Seal between a cast robot housing and the cover over its motor. Water and carton dust must stay out; grease may reach the seal from inside.

- Both faces are flat and machined, without a groove.
- Housing: rim of Ø184 with an opening of Ø162, chamfered 0.8.
- Cover: outside Ø184, with 60 lengthwise grooves that run out over the face and are 3 deep; bore 161.
- Six M4 tie rods on Ø171 pass through the joint and clamp it; their holes in the cover are Ø5.5.
- The cover's length was set for 1 mm between the two faces.
- It is renewed when the cover comes off. 150 a year, plus spares.

With flat faces and no groove, an O-ring has nowhere to sit, so this is a flat ring, laser-cut from 1 mm sheet. No mould is needed for 150 a year. NBR stands the grease.

The cover's grooves leave an unbroken face only inside Ø178. The ring's outside is Ø180: it covers that face and shows by just 1 mm at the bottom of each groove. Its inside is Ø160, slightly smaller than both bores, so the full width of the faces seals even if the ring lies half a millimetre off centre.

The six holes are 4.5 for the M4 rods, which also hold the ring in place during assembly. Inside each hole only about 1 mm of rubber is clamped between both faces. That strip matters most, as it stops water that creeps in along a rod.

The part in CadQuery (millimetres):

```python
"""Cover gasket."""

import cadquery as cq

SHOULDER_D = 184
RIB_DEPTH = 3
RIBBED_BORE = 162
CAP_SCREWS = 6
GASKET = 1
CLEAR = {2.5: 2.9, 3: 3.4, 4: 4.5, 5: 5.5, 6: 6.6, 8: 9, 10: 11, 12: 13.5, 16: 17.5}

SHOULDER_LID_PCD = 171
SHOULDER_LID_THREAD = 4


gasket = (
    cq.Workplane("XY")
    .circle((SHOULDER_D - 2 * RIB_DEPTH + 2) / 2)
    .circle((RIBBED_BORE - 2) / 2)
    .polarArray(SHOULDER_LID_PCD / 2, 30, 360, CAP_SCREWS)
    .circle(CLEAR[SHOULDER_LID_THREAD] / 2)
    .extrude(GASKET)
)

result = gasket
```
